- Seals the joint where air leaves a robot vacuum's dust bin and enters the duct to the fan.
- Datum: the centre of the bin's opening, on the bin's flat wall.
- Bin's opening: 35.8 mm wide, 8.4 mm high.
- Duct's opening: 40 x 9.6 mm, centred 0.6 mm higher. Its rim measures 44 x 13 mm outside, centred 0.7 mm higher.
- Gap between wall and rim with the bin in place: 1.4 mm.
- The bin is pulled out and pushed in by hand for every emptying. It moves at 25 degrees to its wall, so it closes the gap at a slant.
- Suction: 4 kPa. Fine dust, some damp.
- The seal stays with the duct.
- Quantity: 60,000 a year.

A hand pushes this joint shut, so the seal must close with little force. Soft foam does that, where solid rubber would hold the bin off its seat.

The sheet is 2 mm thick and the gap 1.4, so it is squeezed by about 30 %. That also takes up a few tenths of scatter between bin and duct. Because the bin comes in at a slant, the foam rubs only over the last 1.4 mm of travel (0.6 / sin 25).

The window is 38 x 8.4 mm. It leaves the bin's opening free and overlaps the edge of the duct's. Outside, the frame is 46 x 14.8 mm and covers the duct's rim on all sides, which are only 1.6 to 2 mm wide. Legs of 4 mm at the ends and 3.2 mm above and below are still wide enough to handle and glue.

It is flat, so a steel-rule die cuts it from sheet.

CAD program (CadQuery, mm):

```python
"""Outlet gasket."""

import cadquery as cq

OUTLET_W, OUTLET_Z0, OUTLET_Z1 = 38, 53.6, 62
SEAL_T = 2

outlet_h = OUTLET_Z1 - OUTLET_Z0

opening = (
    cq.Workplane("XY")
    .rect(OUTLET_W, outlet_h)
    .extrude(SEAL_T)
    .edges("|Z")
    .fillet(2)
)

result = (
    cq.Workplane("XY")
    .rect(OUTLET_W + 8, outlet_h + 6.4)
    .extrude(SEAL_T)
    .edges("|Z")
    .fillet(2)
    .cut(opening)
)
```
